- Lower front cover of a door drive with 325 V inside; IP54.
- Datum: the housing's back face, its lower end and its middle plane.
- Housing: 110 mm wide, lower corners clipped at 45°. Its side rim stands 54.5 mm forward up to height 25, drops to 12.5 mm at height 49, and returns from height 180 to 54.5 mm at 203.5.
- The rim has a channel 1.7 wide and 3.3 deep, 2.25 mm inside the skin, with 3 mm foam cord in it.
- Six posts with M3 threads end 58 mm forward: (±30, 8), (±48, 140), (±48, 210.5). Their socket-head screws have polyamide sealing washers under the heads, 6 mm across and 0.5 mm thick.
- A second cover begins at height 217.
- Boards and leads reach 62 mm forward within ±42 mm, and 45 mm forward within ±49 mm.
- Stay within 80 mm forward.
- Each side needs a smooth field for a 58 x 32 mm label.
- Knocks from ladders and tools. 4,000 a year.

Live parts call for an insulating, flame-retardant skin, and 4,000 a year pay for a mould: PC-ABS V0, 2.8 mm thick.

The front runs to a shallow ridge 71 mm forward, which leaves 6 mm over the leads in the middle. It falls away to the sides, so at ±42 mm little over 1 mm is left near the lower end, and 1.6 mm under the rib along the upper edge. Two wings follow the rim back to 13 mm. They carry the label fields, 64 x 36 mm, between shallow grooves. Those grooves are undercuts to the mould's opening, so each side needs a slide.

A tongue 1 mm wide follows the whole rim and enters the channel by 1.3 mm. That leaves 2 mm for the 3 mm cord, so it is squeezed by a third while 0.5 mm of gap keeps the skins apart.

The screws sit in counterbores on 2.5 mm seats that land on the posts, so the posts and not the foam set the height. Along the upper edge a rebate holds a foam strip against the second cover.

The model, in CadQuery:

```python
"""Long cover. Forward is -Y: the housing's back face lies at y = -5, its lower end at z = 0 and its middle plane at x = 0."""

import math
import cadquery as cq

CLEARANCE = {3: 3.4, 4: 4.5, 5: 5.5, 6: 6.6}
SIDES = (1, -1)
DRIVE_H = 274
DRIVE_X = 55
CLIP = 21
END_DRAFT = 0.75
BACK_Y = -5
DEEP_DRAFT = 1
SEAM = [(-59.5, -5), (-59.5, 25), (-17.5, 49), (-17.5, 180), (-59.5, 203.5), (-59.5, 232), (-42, 261), (-42, DRIVE_H + 5)]
SEAM_GAP = 0.5
SEAL_INSET = 2.25
TONGUE = (1, 1.3)
COVER_SPLIT, SPLIT_GAP, COVER_WALL, COVER_SEAT = 217, 0.3, 2.8, 2.5
SPLIT_RIM, SPLIT_STRIP, SPLIT_REBATE, SPLIT_RIB = 1.3, 3, 2, 2  # a foam strip behind the rims, where the covers meet
RIDGE_Y, FACET_SLOPE, CHEEK_SLOPE, CREASE_LOW, CREASE_HIGH, COVER_BEVEL = -76, 1 / 15, 0.4, 35.5, 45, 1.3
GROOVE_Y, GROOVE_PITCH, GROOVES, GROOVE_W, GROOVE_DEPTH, GROOVE_SPAN = -61.5, 4, 14, 2, 0.6, (28, 256)
LABEL = (-59.5, -23.5, 82, 146)
END_GROOVE_PITCH, END_GROOVES = 10, 7
LONG_SCREWS = [(s * x, h) for x, h in ((30, 8), (48, 140), (48, 210.5)) for s in SIDES]
POST_Y = -63
SINK_D = 7.4
BOSS_D = 11.6


def across(points):
    """Extrudes an outline seen from the side, as (y, z), over the whole width."""
    return cq.Workplane("YZ", origin=(-DRIVE_X - 1, 0, 0)).polyline(points).close().extrude(2 * DRIVE_X + 2)


def side_block(y0, y1, z0, z1):
    """A block that reaches from the bottom of the side grooves out past the skin."""
    return (
        cq.Workplane("YZ", origin=(DRIVE_X - GROOVE_DEPTH, 0, 0))
        .center((y0 + y1) / 2, (z0 + z1) / 2)
        .rect(y1 - y0, z1 - z0)
        .extrude(GROOVE_DEPTH + 1)
    )


def turned(profile, spot):
    """Revolves a profile of (radius, y) about a line along y through the spot (x, z)."""
    points = [(0, profile[0][1]), *profile, (0, profile[-1][1])]
    return cq.Workplane("XY").polyline(points).close().revolve(360, (0, 0, 0), (0, 1, 0)).translate((spot[0], 0, spot[1]))


def facets(inset=0.0, side_draft=0.0):
    """The planes round the drive, as (outward normal, distance), moved in by inset."""
    lean, tilt = math.tan(math.radians(END_DRAFT)), math.tan(math.radians(side_draft))
    rise = (CHEEK_SLOPE - FACET_SLOPE) * (CREASE_HIGH - CREASE_LOW) / DRIVE_H

    def plane(normal, point):
        normal = cq.Vector(*normal).normalized()
        return normal, normal.dot(cq.Vector(*point)) - inset

    def bevel(a, b, depth):
        both = a[0] + b[0]
        return both.normalized(), (a[1] + b[1]) / both.Length - depth

    top, bottom = plane((0, -lean, 1), (0, BACK_Y, DRIVE_H)), plane((0, -lean, -1), (0, BACK_Y, 0))
    planes = [top, bottom]
    for s in SIDES:
        side = plane((s, -tilt, 0), (s * DRIVE_X, SEAM[2][0], 0))
        clip = plane((s, -lean * math.sqrt(2), -1), (s * DRIVE_X, BACK_Y, CLIP - 0.5))
        facet = plane((s * FACET_SLOPE, -1, 0), (0, RIDGE_Y, 0))
        cheek = plane((s * CHEEK_SLOPE, -1, -rise), (s * CREASE_LOW, RIDGE_Y + CREASE_LOW * FACET_SLOPE, 0))
        planes += [side, clip, facet, cheek]
        if not inset:
            planes += [
                bevel(cheek, side, COVER_BEVEL * 0.7),
                bevel(cheek, clip, COVER_BEVEL),
                bevel(facet, bottom, COVER_BEVEL),
                bevel(facet, top, 0.4),
                bevel(cheek, top, 0.4),
            ]
    return planes


def drive_body(inset=0.0, side_draft=0.0):
    """The skin that housing and covers are cut from."""
    skin = (
        cq.Workplane("XY")
        .box(2 * DRIVE_X + 10, BACK_Y - RIDGE_Y + 5, DRIVE_H + 10, centered=(True, False, False))
        .translate((0, RIDGE_Y - 5, -5))
    )
    for normal, distance in facets(inset, side_draft):
        outside = cq.Workplane(cq.Plane(origin=normal * distance, normal=normal)).rect(1000, 1000).extrude(500)
        skin = skin.cut(outside)
    return skin


def seam_line(depth):
    """The seam between housing and covers seen from the side, moved back by depth."""
    ways = [(cq.Vector(*b) - cq.Vector(*a)).normalized() for a, b in zip(SEAM, SEAM[1:])]
    normals = [cq.Vector(way.y, -way.x) for way in ways]
    mitres = [(a + b) * (1 / (1 + a.dot(b))) for a, b in zip(normals, normals[1:])]
    knees = [(y + mitre.x * depth, z + mitre.y * depth) for (y, z), mitre in zip(SEAM[1:], mitres)]
    return [(SEAM[0][0] + depth, SEAM[0][1]), *knees, (SEAM[-1][0] + depth, SEAM[-1][1])]


def along_seam(profile):
    """A ring that follows the housing's rim. Its profile is (inset from the skin, depth behind the seam)."""
    lean = math.tan(math.radians(END_DRAFT))

    def path(inset, depth):
        line, x = seam_line(depth), DRIVE_X - inset
        low, top = inset + lean * (BACK_Y - SEAM[0][0]), DRIVE_H - inset - lean * (BACK_Y - SEAM[-1][0])
        clip = DRIVE_X - CLIP + 0.5 - low * math.sqrt(2)
        right = [(clip + low, line[0][0], low), (x, line[0][0], x - clip), *[(x, y, z) for y, z in line[1:-1]], (x, line[-1][0], top)]
        return right + [(-u, y, h) for u, y, h in right[::-1]]

    paths = [path(*point) for point in profile]
    faces = [
        cq.Face.makeFromWires(cq.Wire.makePolygon([a[k - 1], a[k], b[k], b[k - 1]], close=True))
        for a, b in zip(paths, paths[1:] + paths[:1])
        for k in range(len(a))
    ]
    return cq.Workplane(obj=cq.Solid.makeSolid(cq.Shell.makeShell(faces)))


def seal_section(width, start, end, draft=2):
    narrow = width / 2 - (end - start) * math.tan(math.radians(draft))
    return [(SEAL_INSET - width / 2, start), (SEAL_INSET + width / 2, start), (SEAL_INSET + narrow, end), (SEAL_INSET - narrow, end)]


def side_grooves():
    grooves = (
        cq.Workplane("YZ", origin=(DRIVE_X - GROOVE_DEPTH, 0, 0))
        .pushPoints([(GROOVE_Y + k * GROOVE_PITCH, sum(GROOVE_SPAN) / 2) for k in range(GROOVES)])
        .rect(GROOVE_W, GROOVE_SPAN[1] - GROOVE_SPAN[0])
        .extrude(GROOVE_DEPTH + 1)
    )
    # the first groove runs out to the seam
    grooves = grooves.union(side_block(GROOVE_Y, SEAM[4][0], SEAM[4][1] - 1, SEAM[5][1] + 1))
    return grooves.cut(side_block(*LABEL).edges("|X").fillet(3))


def cover_span():
    """Seen from the side: the height that the cover takes, with draft on the edge where the two covers meet."""
    front = RIDGE_Y - 10
    edge = COVER_SPLIT - SPLIT_GAP / 2
    slope = math.tan(math.radians(END_DRAFT))
    return [(SEAM[0][0], edge), (front, edge - (SEAM[0][0] - front) * slope), (front, -10), (10, -10), (10, edge - 1)]


band_depth = SEAM[0][0] + 2 - RIDGE_Y
rib = (
    cq.Workplane("ZX", origin=(0, RIDGE_Y, COVER_SPLIT))
    .rect(SPLIT_REBATE + 2 * SPLIT_RIB, 2 * DRIVE_X + 10)
    .extrude(band_depth, taper=END_DRAFT)
    .cut(drive_body(SPLIT_RIM + SPLIT_STRIP + 0.3, END_DRAFT))
)
rebate = (
    cq.Workplane("XZ", origin=(0, SEAM[0][0] + 2, COVER_SPLIT))
    .rect(2 * DRIVE_X + 10, SPLIT_REBATE + 0.2)
    .extrude(band_depth, taper=END_DRAFT)
    .intersect(drive_body(SPLIT_RIM, END_DRAFT))
)
room = drive_body(COVER_WALL, END_DRAFT).cut(rib)
for spot in LONG_SCREWS:
    room = room.cut(turned([(BOSS_D / 2, POST_Y), (BOSS_D / 2 + 0.25, RIDGE_Y)], spot))

cover = (
    drive_body()
    .cut(room)
    .cut(across([*seam_line(-SEAM_GAP), (20, SEAM[-1][1]), (20, SEAM[0][1])]))
    .union(along_seam(seal_section(TONGUE[0], -SEAM_GAP - 0.1, TONGUE[1], DEEP_DRAFT)))
    .cut(rebate)
    .intersect(across(cover_span()))
)

for spot in LONG_SCREWS:
    sink = SINK_D / 2 - 0.5 * (spot[1] < CLIP)
    seat = POST_Y - COVER_SEAT
    cover = cover.cut(turned([(sink + 0.2, RIDGE_Y), (sink, seat), (CLEARANCE[3] / 2, seat), (CLEARANCE[3] / 2, POST_Y)], spot))

grooves = side_grooves()
cover = cover.cut(grooves).cut(grooves.mirror("YZ"))

end_grooves = (
    cq.Workplane("ZX", origin=(0, RIDGE_Y, 0))
    .rarray(1, END_GROOVE_PITCH, 1, END_GROOVES)
    .rect(4, 2.4)
    .extrude(SEAM[0][0] - RIDGE_Y, taper=DEEP_DRAFT)
)
result = cover.cut(end_grooves)
```
